Two moulded covers close the flat cheeks of a robot's shoulder, one each side, and each needs a seal against coolant. One pattern should serve both.

Measure from the shoulder axis, forward and up, in mm. Cheek and cover share one outline: a taut line round a circle of radius 75 at (0, 0) and one of radius 52 at (-35, -72). Each cheek is open, with a rim 7.5 wide and a boss of radius 6 at each screw. The near cheek is bored to radius 61.75 about the axis, which trims its bosses there; the far one is bored to 71.05, with a 0.5 lead-in, for a cap that takes four of the screws.

Each cover has seven stand-offs, 7 in diameter and 1.4 high, which rest on the cheek or, on the far side, on a cap flush with it: (67.5, 0), (31.7, 59.6), (-37.7, 56), (-67.1, -7.1), (-78.3, -84.4), (-23.4, -115.5) and (29, -69). M4 screws pass through them, with sealing washers under their heads. The moulding gate leaves a small stub on the cover's rim at (75, 0). Each arm takes two, 3,000 a year.

The stand-offs set a 1.4 mm gap, so 2 mm closed-cell foam is squeezed by 30% all round. A self-adhesive back keeps it on the cover while that is lifted into place.

The gasket follows the outline as a band 5 mm wide. Round the shoulder axis that lies between radius 70 and 75, all of it on the near cheek's land. On the far cheek it covers the joint round the cap, and its outer 3.45 mm bear on the cheek. At each stand-off the band swells to a radius of 7.25 mm round a 7.2 mm hole, so there is foam all round the stand-off. Inward of the rim part of that swelling has nothing behind it: it overhangs the bosses by 1.25 mm, and the near cheek's bore by 1.5, so the screws rely on their sealing washers.

At (75, 0) the outer edge has a notch 0.8 mm deep, which keeps the foam off the gate's stub. The band still has 3.1 mm between notch and hole, of which 2.65 bear on the far cheek.

Turned over, the outline fits the other cheek, so one steel-rule die serves both; only the adhesive face changes.

CAD program (build123d, mm):

```python
"""Shoulder gasket. x is forward and y up; the shoulder axis stands at (65, 290), not at the origin."""

import math
from build123d import *

J2_AHEAD, J2_HIGH = 65, 290
CLEAR = {3: 3.4, 4: 4.5, 5: 5.5, 6: 6.6, 8: 9, 10: 11}
GASKET_FREE = 2
STAND_OFF = {3: 5.6, 4: 7}


def polar(radius, angle, centre=(0, 0)):
    return centre[0] + radius * math.cos(math.radians(angle)), centre[1] + radius * math.sin(math.radians(angle))


def outline(circles, grow=0.0):
    """The face that a taut band takes round circles (u, v, r), anticlockwise. A negative r is a hollow."""
    if len(circles) == 1:
        u, v, r = circles[0]
        return Face(Wire.make_circle(r + grow, Plane((u, v, 0))))
    rings = [(u, v, r + grow) for u, v, r in circles]
    normals = [math.degrees(math.atan2(b[1] - a[1], b[0] - a[0]) - math.acos((a[2] - b[2]) / math.dist(a[:2], b[:2])))
               for a, b in zip(rings, rings[1:] + rings[:1])]
    edges = []
    for k, (ring, then) in enumerate(zip(rings, rings[1:] + rings[:1])):
        turn = (normals[k] - normals[k - 1]) % 360 - (360 if ring[2] < 0 else 0)
        arc = [polar(ring[2], normals[k - 1] + turn * share, ring) for share in (0, 0.5, 1)]
        edges += [Edge.make_three_point_arc(*arc), Edge.make_line(arc[2], polar(then[2], normals[k], then))]
    return Face(Wire(edges))


J2_SPOT = (J2_AHEAD, J2_HIGH)
CHEEK_LOBE = (J2_AHEAD - 35, J2_HIGH - 72)
CHEEK = [(*J2_SPOT, 75), (*CHEEK_LOBE, 52)]
CAP_COVER_ANGLES, CAP_COVER_R = (0, 62, 124, 186), 67.5
SHOULDER_LOBE_SPOTS = [polar(45, 196, CHEEK_LOBE), polar(45, -75, CHEEK_LOBE), (J2_AHEAD + 29, J2_HIGH - 69)]
SHOULDER_COVER_SPOTS = [polar(CAP_COVER_R, angle, J2_SPOT) for angle in CAP_COVER_ANGLES] + SHOULDER_LOBE_SPOTS
GATE_CLEAR = 0.8
GATE_NOTCH = [(*polar(CHEEK[0][2] - GATE_CLEAR + 10, 0, J2_SPOT), 10)]  # keeps the gasket off the stub of the shoulder cover's gate, where a boss widens the land
circles = CHEEK
wide = 5
spots = SHOULDER_COVER_SPOTS
screw = 4
notch = GATE_NOTCH

with BuildSketch() as window:
    add(outline(circles, -wide))
    with Locations(spots):
        Circle(CLEAR[screw] / 2 + 5, mode=Mode.SUBTRACT)
with BuildPart() as sheet:
    with BuildSketch():
        add(outline(circles))
        add(window.sketch, mode=Mode.SUBTRACT)
        if notch:
            add(outline(notch), mode=Mode.SUBTRACT)
        with Locations(spots):
            Circle(STAND_OFF[screw] / 2 + 0.1, mode=Mode.SUBTRACT)
    extrude(amount=GASKET_FREE)

result = sheet.part
```
